Design the bar that reaches forward from the top of a fuse cutout's insulator and carries the horns for a loadbreak tool. Datum: the bolt axis on the insert's top face.

- Insert: tab 24 mm wide, ending 13 mm in front of the bolt; 3/8 inch bolt; two 5.4 mm holes, 3 mm deep, at (9, 7) and (−9, −7) mm.
- Horns: a 9.5 mm cross rod, 78 mm forward, its top 81 mm below the face.
- It must align a hood with skirts just over 40 mm apart.
- A sprung contact arm slopes down over the bar. With the fuse out, it may sink only about 5 mm at 103 mm forward.
- The closed fuse holder is 33 mm in diameter, its axis 103 mm forward. Slammed too far, it must be caught within 2 mm.
- Load: 200 N downward, 139 mm forward.
- Outdoors, 30 years; 100,000 a year.

Three neighbours need a stop or a seat, and one bent strip gives all three. The bar is S235 steel, 5 mm thick, pierced and bent in a progressive die, and galvanised once the horns are welded on.

From the bolt it slopes down and forward, drops upright, and ends in a short level foot. The knee above the upright stops the sinking contact arm. The horns' rod is welded under the foot, whose front edge stands 2 mm behind the closed holder and catches it if it is slammed.

The width of 39.5 mm fits between the hood's skirts and keeps the hood straight. Two 5 mm pegs, half-sheared from the strip, enter the insert's holes, so the bar can't turn on its single bolt. 

The load acts 126 mm beyond the insert's edge: 200 × 0.126 = 25.2 Nm. On 39.5 × 5² / 6 = 165 mm³ that is 153 MPa, against 235 MPa yield.

CAD program (FreeCAD, mm):

```python
"""Support bar. Carries the hooks and keys the hood by its skirts; the open contact arm rests on its knee,
and its foot catches the fuse holder if it is slammed too far."""

import math
import FreeCAD as App
import Part
from FreeCAD import Vector

BOLT_X = 57
BOLT_HOLE = 10.5
PEGS = [(-9, -7), (9, 7)]
PEG_D = 5
PEG_H = 2.5
TUBE_X = 160
FERRULE_D = 33
REACH = TUBE_X - BOLT_X
BAR_W, BAR_T, BAR_R, BAR_X, BAR_DROP, BAR_GAP = 39.5, 5, 5, 70, 81, 2
BAR_PATH = [(-15.5, BAR_T / 2), (21, BAR_T / 2), (BAR_X, -34.2), (BAR_X, BAR_T / 2 - BAR_DROP),
            (REACH - FERRULE_D / 2 - BAR_GAP, BAR_T / 2 - BAR_DROP)]
BAR_EYE_D, BAR_EYE_Z = 7, -61


def strip(path, width, thickness, *radii):
    """A strip bent along a middle line, with an inside radius for each bend."""
    across = Vector(0, 1, 0)
    points = [Vector(x, -width / 2, z) for x, z in path]
    first = across.cross((points[1] - points[0]).normalize()) * (thickness / 2)
    last = across.cross((points[-1] - points[-2]).normalize()) * (thickness / 2)
    sides = []
    for sign in (-1, 1):
        edges = []
        start = points[0] + first * sign
        for before, bend, after, radius in zip(points, points[1:], points[2:], radii):
            u = (bend - before).normalize()
            v = (after - bend).normalize()
            inward = (v - u).normalize()
            middle = radius + thickness / 2
            centre = bend + inward * (middle / math.cos(u.getAngle(v) / 2))
            turn = 1 if across.cross(u).dot(v) > 0 else -1
            r = middle - turn * sign * thickness / 2
            arc_start = centre - across.cross(u) * (turn * r)
            arc_end = centre - across.cross(v) * (turn * r)
            edges.append(Part.LineSegment(start, arc_start).toShape())
            edges.append(Part.Arc(arc_start, centre - inward * r, arc_end).toShape())
            start = arc_end
        edges.append(Part.LineSegment(start, points[-1] + last * sign).toShape())
        sides.append(edges)
    foot = Part.LineSegment(points[-1] - last, points[-1] + last).toShape()
    head = Part.LineSegment(points[0] + first, points[0] - first).toShape()
    profile = Part.Face(Part.Wire(sides[0] + [foot] + sides[1][::-1] + [head]))
    return profile.extrude(Vector(0, width, 0))


def rod(diameter, start, end, at=(0, 0)):
    """A cylinder square to a plane, between two heights."""
    return Part.makeCylinder(diameter / 2, end - start, Vector(at[0], at[1], start))


bar = strip(BAR_PATH, BAR_W, BAR_T, BAR_R, BAR_R, BAR_R)
corners = [e for e in bar.Edges
           if abs(e.CenterOfMass.x - BAR_PATH[0][0]) < 0.01 and abs(e.Length - BAR_T) < 0.01]
bar = bar.makeFillet(BAR_R, corners)
bolt_hole = rod(BOLT_HOLE, -1, BAR_T + 1)
eye = Part.makeCylinder(BAR_EYE_D / 2, 2 * BAR_T, Vector(BAR_X - BAR_T, 0, BAR_EYE_Z), Vector(1, 0, 0))
bar = bar.cut([bolt_hole, eye])
# Half-sheared pegs
bar = bar.fuse([rod(PEG_D, -PEG_H, 0, at=at) for at in PEGS])
bar = bar.cut([rod(PEG_D, BAR_T - PEG_H, BAR_T, at=at) for at in PEGS])

result = bar.removeSplitter()
Part.show(result)
```
